Design the cover of the upper bay in an air shower's side wall. One bay holds 380 V switchgear, the other only cables; one cover serves both.

Heights run up from the top edge of the wall panel below, widths from the bay's centreline.

- Recess: 360 mm to each side, up to the ceiling at 266 mm.
- Seat: 3.2 mm behind the wall face. The opening inside it reaches 330 mm to each side and from 26 to 241 mm up.
- The seat has M5 threads 344 mm to each side, at 53 and 213 mm up.
- A foam gasket lies between, held to 2 mm at the screws by spacers. It pushes back with up to 0.27 N/mm along the long edges.
- The cover lies flush with the wall, and opens only with a tool.
- The bay is not under air pressure.
- Wiped with 70% isopropanol, up to 85% humidity.
- 600 a year.

Nothing here needs a fold: the cover is a flat, laser-cut plate of stainless steel 304, which can be wiped with alcohol without paint.

The recess is 3.2 mm deep and the gasket takes 2 mm, so 1.2 mm sheet comes flush. At 718 x 263 mm it leaves 1 mm at the sides and ceiling and 2 mm to the panel below. It laps the opening by 29 mm at the sides and 24 mm above and below, which gives the gasket its seat.

Four 5.5 mm holes match the M5 threads. Screws keep the switchgear shut to anyone without a tool. But the plain covers of both bays look alike, and nothing on the plate itself warns of the 380 V. So the one over the switchgear gets a yellow electric shock sign, 50 mm high, stuck on the middle of its face. It is a polyester label with its print under a clear film, where alcohol doesn't reach it. Either cover fits either bay, so after service the one with the sign must go back over the switchgear.

These four screws stand 688 mm apart along the long edges. Sheet of 1.2 mm cannot hold 0.27 N/mm down over that length: with them alone, it could stand up to 1 mm out mid-edge, with the foam barely squeezed. No air pressure drives a leak there, but the cover would not be flush, and a wet wipe could push alcohol past the foam toward the switchgear.

So each long edge has five more 5.5 mm holes, 10 mm in from the edge: one at the middle, and one at 150 and at 300 mm to each side. They lie on the middle line of the gasket's 18 mm wide strip, which leaves 4 mm of foam on both sides of a 10 mm spacer. The seat's designer is asked for ten M5 threads to match, at 12 and 255 mm up, and the gasket's designer for ten 10 mm holes with spacers there. Between screws 150 mm apart, a 50 mm wide strip of the sheet bows by 0.27 x 150^4 / (384 x 193000 x 7.2) = 0.26 mm, so the foam keeps about three quarters of its squeeze.

The model, in build123d:

```python
"""Service panel: the cover of the upper bay.

The heights below are counted from the floor; the top edge of the wall panel below is at 1834.
The model's origin is the middle of the cover's front face, 133.5 mm above that edge: X runs across, Y up, Z into the bay.
"""

from functools import reduce
from itertools import product as combinations
from build123d import *

CEILING = 2100
PANEL_T = 1.2
CLEAR = {3: 3.4, 4: 4.5, 5: 5.5, 6: 6.6, 10: 11}  # clearance holes
BAY = 360
PANEL_GAP = 1
HIGH_SEAM = 1835
PANEL_W = 2 * (BAY - PANEL_GAP)
SERVICE_PANEL = (HIGH_SEAM + PANEL_GAP, CEILING - PANEL_GAP)
PANEL_SCREW_Y = 344
SERVICE_SCREWS = [(s * PANEL_SCREW_Y, z) for s in (-1, 1) for z in (1887, 2047)]
SERVICE_EDGE_SCREWS = [(150 * k, z) for k in range(-2, 3) for z in (1846, 2089)]  # they hold the long edges down on the gasket


def spots(points, z=0):
    return [Pos(x, y, z) for x, y in points]


def places(*levels):
    """Every chain of one location from each level; a level is a location or a list of them."""
    return [reduce(lambda a, b: a * b, chain) for chain in combinations(*(v if isinstance(v, list) else [v] for v in levels))]


SAME = Pos()
CUT = Mode.SUBTRACT


def holes(frame, points, d, depth=4):
    """Round holes at points of a frame, reaching depth to either side of it."""
    with Locations(*places(frame, spots(points))):
        Cylinder(d / 2, 2 * depth, mode=CUT)


def flat(size, t, radius, points=(), d=0):
    """A flat plate with round corners and like holes."""
    with BuildPart() as plate:
        with BuildSketch():
            RectangleRounded(*size, radius)
        extrude(amount=t)
        if points:
            holes(SAME, points, d, t)
    return plate.part


def middle(span):
    return sum(span) / 2


def on_panel(span, points):
    return [(y, z - middle(span)) for y, z, *_ in points]


span = SERVICE_PANEL
screws = SERVICE_SCREWS + SERVICE_EDGE_SCREWS

# The cover over the switchgear also gets an electric shock sign on its front face, which is not drawn
result = flat((PANEL_W, span[1] - span[0]), PANEL_T, 2, on_panel(span, screws), CLEAR[5])
```
